We need the part that joins a robot's cast steel frame to its pedestal. Take the foot's centre as datum, x forward.

Below, the pedestal's top is a closed plate with eight M16 studs on a 330 mm circle, the first at 22.5 degrees from x, and two 12 mm dowels on the same circle at ±90 degrees, standing 15 mm proud. Above sits the frame's hollow foot, about 235 mm round, with a 132 mm round boss centred at x = -85. From that boss a bearing nut of 80 mm diameter hangs 9 mm below the foot's face, and a shaft end 11 mm; both must stay clear. The hollow frame has to breathe through this part.

Pressing puts 15 kN level, 655 mm above the pedestal. The frame also needs an M6 earth point here. Volume is 40 a year.

The joint sees 15 x 0.655 = 9.8 kN m. On eight studs the most loaded one pulls 4 x 9.8 / (8 x 0.33) = 14.9 kN, about 47 mm outside the foot. Over its share of the foot's rim, that bends a 25 mm plate to about 73 MPa, which S355 carries easily and welds well.

I make it a 390 mm disc, plasma-cut, so the studs keep 30 mm to the edge. It is welded to the frame. Its underside is milled beforehand with 0.4 mm left on, and ground flat after stress relief, because welding pulls it.

An 84 mm hole at x = -85 clears the nut by 2 mm all round. A 45 mm hole in the centre vents the frame. The pedestal's closed top covers it once the nuts are tight, so alone it would let no air through. A groove in the underside therefore leads from this hole straight forward to the rim, midway between two studs and 63 mm from each. It is 6 mm wide and 3 mm deep after grinding, so it is milled 3.4 mm deep. The stud holes are 17.5 mm, as the dowels do the locating. The dowel holes are blind, 17 mm deep from below, with a lead-in. The earth thread is on the top face, at the rear.

The part in CadQuery (millimetres):

```python
"""Foot flange."""

import cadquery as cq

LEAD_IN = 0.6  # chamfer at the mouth of a milled seat
PITCH = {3: 0.5, 4: 0.7, 5: 0.8, 6: 1, 8: 1.25, 10: 1.5, 12: 1.75, 16: 2, 20: 2.5}
CLEAR = {3: 3.4, 4: 4.5, 5: 5.5, 6: 6.6, 8: 9, 10: 11, 12: 13.5, 16: 17.5}
EARTH_ANGLE = 180
EARTH_FOOT_R = 175
FOOT_X = 85
FLANGE_R = 195
FLANGE_T = 25
FLANGE_BOLT_R = 165
FLANGE_VENT = 45
VENT_GROOVE_W, VENT_GROOVE_DEPTH = 6, 3  # in the underside, as ground
FOOT_DOWEL, FOOT_DOWEL_L, STUB_WAY = 12, 30, 84


def tapped(body, radius, angle, m, depth):
    """Blind threads, drilled two pitches deeper."""
    pitch = PITCH[m]
    return (
        body.faces(">Z").workplane(origin=(0, 0, 0))
        .polarArray(radius, angle, 360, 1).hole(m, depth)
        .polarArray(radius, angle, 360, 1).hole(m - pitch, depth + 2 * pitch)
    )


flange = (
    cq.Workplane("XY").circle(FLANGE_R).extrude(FLANGE_T)
    .faces(">Z").workplane(origin=(0, 0, 0))
    .polarArray(FLANGE_BOLT_R, 22.5, 360, 8).hole(CLEAR[16])
    .pushPoints([(0, 0)]).hole(FLANGE_VENT)  # vents the frame
    .pushPoints([(-FOOT_X, 0)]).hole(STUB_WAY)  # clears the bearing nut
)

# from the vent forward through the rim, as the pedestal's top is closed
flange = flange.cut(
    cq.Workplane("XY").box(2 * FLANGE_R, VENT_GROOVE_W, VENT_GROOVE_DEPTH, centered=(False, True, False))
)

# dowel seat from the underside, with its lead-in and the drill's point
seat_depth = FOOT_DOWEL_L / 2 + 2
dowel_seat = (
    cq.Workplane("XZ")
    .polyline([
        (0, 0),
        (FOOT_DOWEL / 2 + LEAD_IN, 0),
        (FOOT_DOWEL / 2, LEAD_IN),
        (FOOT_DOWEL / 2, seat_depth),
        (0, seat_depth + 0.3 * FOOT_DOWEL),
    ])
    .close()
    .revolve(360, (0, 0, 0), (0, 1, 0))
)
for y in (FLANGE_BOLT_R, -FLANGE_BOLT_R):
    flange = flange.cut(dowel_seat.translate((0, y, 0)))

flange = tapped(flange, EARTH_FOOT_R, EARTH_ANGLE, 6, 11)

result = flange
```
